The upright ball screw of a router's head hangs in a pair of angular contact bearings in a steel block. A cap on top has to clamp their outer rings. Datum: the screw's axis and the block's top face.

- Outer rings 42 mm across, standing 0.2 mm above the block.
- A spacer 27 mm across turns in the middle; a 32 mm lock nut turns above it, from 14 mm up.
- Four M5 threads in the block, at ±26 mm across and ±15 mm front to back.
- The block's front face is 26 mm ahead of the axis, and the cap may not pass it.
- When the cutter plunges, the screw pushes up against the cap: up to 3 kN from the drive's continuous torque. In a jam the servo could reach 8 kN.
- 200 a year.

The cap is a flat plate, 68 × 50 × 6 mm, laser-cut in one go with its bore and four 5.5 mm holes. A 36 mm bore overlaps the outer ring by 3 mm all round and stays clear of the turning spacer. The screw heads end about 11 mm up, below the lock nut.

Because the rings stand 0.2 mm proud, the cap bears on them and not on the block, so the screws really clamp the bearings. Their pull bends the cap too, so they are tightened lightly, to no more than 1 kN each.

The weak places are the two bridges beside the bore. The block's front face limits the depth to 50 mm, which leaves them 7 mm wide each. At 3 kN each half bends with 1,500 N × 13.6 mm, about 250 MPa, which is why I take C45 and not mild steel. At 8 kN it would be about 650 MPa and the cap would bend. The drive's upward thrust therefore has to be limited to about 4 kN.

CAD program (build123d, mm):

```python
"""Bearing cap. The screw's axis is at x = 0, y = -218, and the front is toward -y; z = 0 is the cap's underside, which lies on the rings, 0.2 above the block's top face."""

from build123d import *

CLEAR = {3: 3.4, 4: 4.5, 5: 5.5, 6: 6.6, 8: 9, 10: 11, 12: 13.5}


def both(size):
    return (-size, size)


def about(middle, width):
    return (middle - width / 2, middle + width / 2)


def grid(us, vs):
    return [(u, v) for u in us for v in vs]


SCREW_Y = -218
BEARING = (20, 42, 12)
BEARING_CAP_BOLTS = grid(both(26), about(SCREW_Y, 30))
BEARING_CAP_T = 6
CUT = Mode.SUBTRACT
ACROSS = {"x": Plane.YZ, "y": Plane.XZ, "z": Plane.XY}
ALONG = {"x": Vector(1, 0, 0), "y": Vector(0, 1, 0), "z": Vector(0, 0, 1)}
BELOW = (Align.CENTER, Align.CENTER, Align.MAX)


def on(face, level, spots):
    """Places on the face "+x", "-y"... at that level: z points out of it, and on upright faces y points up."""
    out = ALONG[face[1]] * (1 if face[0] == "+" else -1)
    right = ALONG["x"] if face[1] == "z" else ALONG["z"].cross(out)
    return [Location(Plane(ACROSS[face[1]].from_local_coords(spot) + ALONG[face[1]] * level, right, out)) for spot in spots]


def outline(points):
    """A sketch through corners (u, v) or (u, v, radius)."""
    with BuildSketch() as sketch:
        with BuildLine():
            Polyline(*[p[:2] for p in points], close=True)
        make_face()
        for p in points:
            if len(p) > 2 and p[2]:
                fillet(sketch.vertices().sort_by_distance(p[:2])[0], p[2])
    return sketch.sketch


def pad(axis, span, sketch, mode=Mode.ADD):
    extrude(Pos(ALONG[axis] * min(span)) * (ACROSS[axis] * sketch), abs(span[1] - span[0]), dir=ALONG[axis], mode=mode)


def prism(axis, span, points, mode=Mode.ADD):
    pad(axis, span, outline(points), mode)


def bar(axis, span, u, v, radius=0, mode=Mode.ADD):
    prism(axis, span, [(u[0], v[0], radius), (u[1], v[0], radius), (u[1], v[1], radius), (u[0], v[1], radius)], mode)


def drill(places, diameter, depth):
    with Locations(*places):
        Cylinder(diameter / 2, depth, align=BELOW, mode=CUT)


def clear(places, size, depth):
    drill(places, CLEAR[size], depth)


with BuildPart() as cap:
    bar("z", (0, BEARING_CAP_T), both(34), about(SCREW_Y, 50), 5)
    drill(on("+z", BEARING_CAP_T, [(0, SCREW_Y)]), BEARING[1] - 6, BEARING_CAP_T)
    clear(on("+z", BEARING_CAP_T, BEARING_CAP_BOLTS), 5, BEARING_CAP_T)

result = cap.part
```
